We need the friction lining of a rod lock. It lives in a slit steel sleeve, in a recess 23.5 mm in diameter and 24 mm long between two lips of 22 mm bore; the slit is 3.5 mm wide. The sleeve is squeezed onto a hard-chromed 19.97 mm rod with 7.6 kN in all, falling to 6.3 kN when 0.1 mm has worn off, and springs open by 0.08 mm on the diameter when released. The lining must hold 1,370 N along the rod, both ways, although the rod carries a film of grease. The rod is pushed through from either end at assembly. -10 to 60 °C, 1,500 a year.

Worn, the lining needs a friction of 1,370 / 6,300 = 0.22 on a greased rod. A phenolic friction compound should give about 0.25; a pull test has to prove it.

It is moulded straight into the sleeve, so it fills the recess from lip to lip and the lips take the thrust: 1,370 N over about 50 mm², or 27 MPa. It is then bored in place to 19.97 mm, with the sleeve closed to its gripping size, so that the whole face touches the rod. The slit runs through the lining too, or the sleeve couldn't close.

Three grooves, 1 mm wide and 21 mm across, take the grease that the edges wipe off. They leave 1.25 mm of lining underneath. Each end opens to 21 mm over 1 mm, as a lead-in for the rod. The remaining face, about 1,130 mm², carries 6.7 MPa.

The part in FreeCAD (millimetres):

```python
"""Brake shoe. One lining, moulded into the holder from lip to lip and bored in it, with a lead-in for the rod at each end."""

import FreeCAD as App
import Part
from FreeCAD import Vector

ROD = 20
HOLDER_OD = 26
HOLDER_L = 27
HOLDER_LIP = 1.5
HOLDER_SLIT = 3.5
SHOE_OD, SHOE_L = 23.5, HOLDER_L - 2 * HOLDER_LIP
WIPING_D, WIPING_W, WIPING_PITCH = 21, 1, 9         # three grooves take the grease that the shoe wipes off
ROD_PLATED = ROD - 0.03


def half_section(contour):
    """The closed contour as a face, ready to revolve about Z."""
    points = [Vector(d / 2, 0, z) for d, z in contour]
    return Part.Face(Part.makePolygon(points + points[:1]))


def cut_groove(shape, groove):
    """A groove from the bore down to its root."""
    root, z, width = groove
    return shape.cut(Part.makeCylinder(root / 2, width, Vector(0, 0, z)))


def cut_slit(shape):
    return shape.cut(Part.makeBox(HOLDER_OD, HOLDER_SLIT, HOLDER_L, Vector(0, -HOLDER_SLIT / 2, 0)))


SHOE_BORE = [(WIPING_D, 0), (ROD_PLATED, 1), (ROD_PLATED, SHOE_L - 1), (WIPING_D, SHOE_L)]
WIPING_GROOVES = [(WIPING_D, (SHOE_L - WIPING_W) / 2 + k * WIPING_PITCH, WIPING_W) for k in (-1, 0, 1)]

shoe = half_section([(SHOE_OD, 0), *SHOE_BORE, (SHOE_OD, SHOE_L)]).revolve(Vector(0, 0, 0), Vector(0, 0, 1), 360)
for groove in WIPING_GROOVES:
    shoe = cut_groove(shoe, groove)
shoe = cut_slit(shoe)

result = shoe.removeSplitter()
Part.show(result)
```
